Design the body that joins motor, speed controller and arm. Origin: motor axis meets arm axis; x outward, z up.

- **Arm:** 30 mm tube ending at x −47, with a 3.2 mm hole below at x −65, its end plug stopping at −44. A 15.5 x 8.2 mm socket reaches −36, at z 2. A separate upper clamp half covers x −86 to −44.
- **Motor:** 44 mm pilot, seated at z 15; four M4 on a 30 mm circle; shaft clip 12 mm. Its 22 x 8.5 mm plug hangs through at x 21, with a 27 x 13.5 mm head on a gasket from z 12.6.
- **Controller:** 49 x 36 x 17 mm, centred, top at z −0.5, on a cover at z −18. Lead loops reach y ±30.
- **Lamp:** on a flat at x 31; lead at y 14.5, z 5.

Loads: 120 N thrust, 4 N m torque. Rain must drain. 180 yearly.

One milled 6061 block keeps motor and tube square to each other and carries heat away. At 180 a year it needs no casting tool. Three set-ups reach everything but the small cross holes, which are drilled in a jig.

The plan is a 72 mm round with a 46 mm tail. The tail is the lower half of the tube clamp, with four M3 threads for the cap and one below for a locating screw.

A pocket 66 x 40 mm opens downward, with a round lobe at each side for the lead loops. It leaves 15.5 mm behind the controller; the socket takes 4 mm of that, and the plug has 11.5 mm. Its roof is 4 mm thick under the motor. At x −30 the thrust gives 120 x 30 = 3.6 N m, or about 2 MPa. The half-round tail is stressed most, where the tube ends at x −47: 120 x 47 = 5.6 N m, or about 8 MPa. 6061-T6 yields at 240 MPa or more, so the walls can be 3 mm.

The motor plug's seat has a 4 mm channel that drains to both sides. Four shallow grooves run round each flank; where they pass the lobes, 1.5 mm of wall remains.

The model, in build123d:

```python
"""Pod body."""

import math
from build123d import *

CLEAR = {3: 3.4, 4: 4.5, 5: 5.5}
PITCH = {3: 0.5, 4: 0.7, 5: 0.8}
TAP_DEPTH = {3: 8, 4: 11, 5: 12}
DRILL_DEPTH = {3: 11, 4: 14}
GASKET_SET = 1.4
SPLIT = 1
TUBE_D = 30
POD_R, POD_H, POD_FLAT, POD_EDGE, POD_BLEND = 36, 18, 31, 1.5, 12
TAIL_X, TAIL_W, SHOULDER_X, TAIL_EAR = -86, 46, -44, 6
POD_BORE, PASSAGE_D = TUBE_D, 21
CAP_SCREWS = [(x, y) for x in (-79, -68) for y in (-19, 19)]
POD_PEG_X = -65
POCKET_BACK, POCKET_FRONT, POCKET_W, POCKET_R, POCKET_TOP = -40, 26, 40, 6.5, 11  # holds the controller, and opens the arm's socket to the fingers
LOBE_W, LOBE_R, LOBE_BLEND = 30, POD_R - 3, 3  # a lobe at each side takes the loop of a supply lead
GROOVES_Z, GROOVE_W, GROOVE_DEPTH, GROOVE_TOOL, GROOVE_ARC = (-9, -3, 3, 9), 2, 1.5, 40, (42, 118)
COVER_SCREWS = [(x, y) for x in (-19, 19) for y in (-24, 24)]
LAMP_SCREWS = [(-9.5, 3), (9.5, 3)]
LAMP_LEAD = (14.5, 5)
LAMP_LEAD_HOLE = 5
PILOT_SEAT = 44.1
PILOT_Z = 15
MOTOR_CIRCLE = 30
CLIP_HOLE = 16
PHASE_X = 21
PHASE_SLOT = (23, 9.5)
PHASE_SEAT = (28, 14.5)
PHASE_DRAIN = 4
PHASE_DRAIN_X = PHASE_X - 1
HEAD_Z = PILOT_Z - 1
SEAT_Z = HEAD_Z - GASKET_SET
UP = (Align.CENTER, Align.CENTER, Align.MIN)
DOWN = (Align.CENTER, Align.CENTER, Align.MAX)
FLIP = Rot(180, 0, 0)


def polar(r, angle, side=0):
    """The point at radius r, so far to the left of that direction."""
    a = math.radians(angle)
    return r * math.cos(a) - side * math.sin(a), r * math.sin(a) + side * math.cos(a)


MOTOR_SCREWS = [polar(MOTOR_CIRCLE / 2, 45 + 90 * i) for i in range(4)]


def tapped(d, depth, drilled):
    """What a blind tapped hole takes away, from z = 0 downward."""
    with BuildPart() as hole:
        Cylinder(d / 2, depth, align=DOWN)
        Cylinder((d - PITCH[d]) / 2, drilled, align=DOWN)
    return hole.part


def pod_sketch():
    with BuildSketch() as plan:
        Circle(POD_R)
        Rectangle(-TAIL_X, TAIL_W, align=(Align.MAX, Align.CENTER))
        fillet([v for v in plan.vertices() if TAIL_X < v.X < -1], POD_BLEND)
        split(bisect_by=Plane.YZ.offset(POD_FLAT), keep=Keep.BOTTOM)
    return plan.sketch


def tail_sketch():
    """The section of the tube clamp: a ring with an ear on each side."""
    reach = math.hypot(TAIL_W / 2, TAIL_EAR)
    touch = polar(POD_H, math.degrees(math.atan2(TAIL_EAR, TAIL_W / 2) + math.acos(POD_H / reach)))
    with BuildSketch() as section:
        Circle(POD_H)
        Polygon((TAIL_W / 2, -TAIL_EAR), (TAIL_W / 2, TAIL_EAR), touch, (-touch[0], touch[1]), (-TAIL_W / 2, TAIL_EAR), (-TAIL_W / 2, -TAIL_EAR),
                (-touch[0], -touch[1]), (touch[0], -touch[1]), align=None)
    return section.sketch


def bay_sketch():
    with BuildSketch() as bay:
        with Locations((POCKET_BACK, 0)):
            RectangleRounded(POCKET_FRONT - POCKET_BACK, POCKET_W, POCKET_R, align=(Align.MIN, Align.CENTER))
    return bay.sketch


def lobes_sketch():
    with BuildSketch() as lobes:
        Circle(LOBE_R)
        Rectangle(LOBE_W, 2 * POD_R, mode=Mode.INTERSECT)
        fillet(lobes.vertices(), POCKET_R)
    return lobes.sketch


def pocket_sketch():
    with BuildSketch() as pocket:
        add(bay_sketch())
        add(lobes_sketch())
        fillet([v for v in pocket.vertices() if math.isclose(abs(v.X), LOBE_W / 2) and math.isclose(abs(v.Y), POCKET_W / 2)], LOBE_BLEND)
    return pocket.sketch


def phase_sketch(size, margin=0):
    """An oval about the motor's plug."""
    with BuildSketch() as oval:
        with Locations((PHASE_X, 0)):
            SlotOverall(size[0] + margin, size[1] + margin, rotation=90)
    return oval.sketch


with BuildPart() as body:
    extrude(pod_sketch(), amount=POD_H, both=True)
    rims = body.edges().group_by(Axis.Z)
    chamfer(rims[0] + rims[-1], POD_EDGE)
    with BuildSketch(Plane.YZ.offset(TAIL_X)):
        Rectangle(2 * TAIL_W, 2 * TAIL_W)
        add(tail_sketch(), mode=Mode.SUBTRACT)
        Circle(POD_BORE / 2)  # for the 30 mm arm tube
        with Locations((0, -SPLIT / 2)):
            Rectangle(2 * TAIL_W, TAIL_W, align=(Align.CENTER, Align.MIN))
    extrude(amount=SHOULDER_X - TAIL_X, mode=Mode.SUBTRACT)
    with BuildSketch(Plane.YZ.offset(SHOULDER_X)):
        Circle(PASSAGE_D / 2)
    extrude(amount=-SHOULDER_X, mode=Mode.SUBTRACT)
    extrude(Plane.XY.offset(-POD_H) * pocket_sketch(), amount=POD_H + POCKET_TOP, mode=Mode.SUBTRACT)
    with BuildSketch([Plane.XY.offset(z) for z in GROOVES_Z]):
        for turn in (GROOVE_ARC[0], -GROOVE_ARC[1]):
            with BuildLine(mode=Mode.PRIVATE) as path:
                CenterArc((0, 0), POD_R - GROOVE_DEPTH + GROOVE_TOOL / 2, turn, GROOVE_ARC[1] - GROOVE_ARC[0])
            SlotArc(path.edge(), GROOVE_TOOL)
    extrude(amount=GROOVE_W, mode=Mode.SUBTRACT)
    with Locations((0, 0, PILOT_Z)):
        Cylinder(PILOT_SEAT / 2, POD_H, align=UP, mode=Mode.SUBTRACT)
    with BuildSketch():
        Circle(CLIP_HOLE / 2)
        with Locations(MOTOR_SCREWS):
            Circle(CLEAR[4] / 2)
        add(phase_sketch(PHASE_SLOT))
    extrude(amount=POD_H, mode=Mode.SUBTRACT)
    with BuildSketch(Plane.XY.offset(SEAT_Z)):
        add(phase_sketch(PHASE_SEAT))
        with Locations((PHASE_DRAIN_X, 0)):
            Rectangle(PHASE_DRAIN, 2 * POD_R)
    extrude(amount=POD_H, mode=Mode.SUBTRACT)
    with Locations(CAP_SCREWS):
        Cylinder(1.5, 2 * POD_H, mode=Mode.SUBTRACT)
    with Locations([Pos(x, y, -POD_H) * FLIP for x, y in COVER_SCREWS]):
        add(tapped(3, TAP_DEPTH[3], DRILL_DEPTH[3]), mode=Mode.SUBTRACT)
    with Locations((POD_PEG_X, 0, 0)):
        Cylinder(1.5, POD_H, align=DOWN, mode=Mode.SUBTRACT)
    with BuildSketch(Plane.YZ):
        with Locations(LAMP_LEAD):
            Circle(LAMP_LEAD_HOLE / 2)
        with Locations(LAMP_SCREWS):
            Circle(1.5)
    extrude(amount=POD_FLAT, mode=Mode.SUBTRACT)

result = body.part
```
